- Part: the side wall of a box-section arm that carries a hydraulic hammer. Two walls per arm, outer faces 200 mm apart.
- Datum: the arm's main hinge, x toward the hammer, y toward the arm's back.
- Three round bosses pass through both walls and are welded in: 146 mm diameter at (0, 0), 114 mm at (1975, 15) and 114 mm at (2300, 0).
- Flanges 220 mm wide and 12.7 mm thick follow the wall's edge; round the far end a thinner plate does. They are rolled, so the edge needs generous curves.
- Lugs on the flanges hold two cylinder pins at (-540, 228) and (335, 520), outside the wall.
- Load: up to 150 kN m about the main hinge, falling toward the hammer, many times an hour.
- The cutting table takes 3 m.
- 80 a year.

Bending is greatest near the main hinge and fades toward the hammer, so the wall tapers: 555 mm across its deepest outline, 144 mm round the tip. It is laser-cut from 9.5 mm S355. At 2,802 mm long it comes off the table in one piece, with no splice in the web.

At x = 450 the box is 461 mm deep inside the flanges. Even if the whole 150 kN m acted there, it would make about 78 MPa, which suits a welded beam under repeated load.

The tail bulges back and up toward the two cylinder pins, which keeps their lugs short. Every corner is an arc of 72 mm or more, so the flanges can be rolled round it. The boss holes are 0.3 mm over size: a laser holds that, and the bosses then locate both walls for welding.

CAD program (build123d, mm):

```python
"""Arm side."""

import math
from build123d import *

ARM_L = 2300
LINK_PIN = (1975, 15)
T10 = 9.53
WELD_PLAY = 0.3  # round a boss in a laser-cut hole
BOSS = {80: (146, 88.9), 60: (114, 63.5)}  # pin: outside, and bore between the bushes
WEB_T = T10
ARM_HEEL, ARM_TIP, ARM_CREST, ARM_NAPE, ARM_BACK = (10, 140, 250), (ARM_L, 0, 72), (-120, 340, 105), (-325, 275, 105), (-270, 205, 150)


def run(a, b):
    """The two ends of the belt's straight from circle a to circle b."""
    dx, dy = b[0] - a[0], b[1] - a[1]
    heading = math.atan2(dy, dx) - math.asin((b[2] - a[2]) / math.hypot(dx, dy))
    out = Vector(math.sin(heading), -math.cos(heading))
    return Vector(a[:2]) + out * a[2], Vector(b[:2]) + out * b[2]


def belt_edges(circles, closed):
    runs = [run(a, b) for a, b in zip(circles, circles[1:] + circles[:closed])]
    turns = zip(runs, runs[1:] + runs[:closed])
    return [Edge.make_line(*r) for r in runs] + [Edge.make_tangent_arc(q, q - p, s) for (p, q), (s, _) in turns if (s - q).length > 1e-6]


def belt(*circles):
    face = Face(Wire(belt_edges(list(circles), 1)))
    return face if face.normal_at().Z > 0 else -face


ARM_ROUNDS = [ARM_HEEL, ARM_TIP, ARM_CREST, ARM_NAPE, ARM_BACK]

with BuildPart() as side:
    extrude(belt(*ARM_ROUNDS), amount=WEB_T)
    Hole((BOSS[80][0] + WELD_PLAY) / 2)
    with Locations(LINK_PIN, (ARM_L, 0)):
        Hole((BOSS[60][0] + WELD_PLAY) / 2)

result = side.part
```
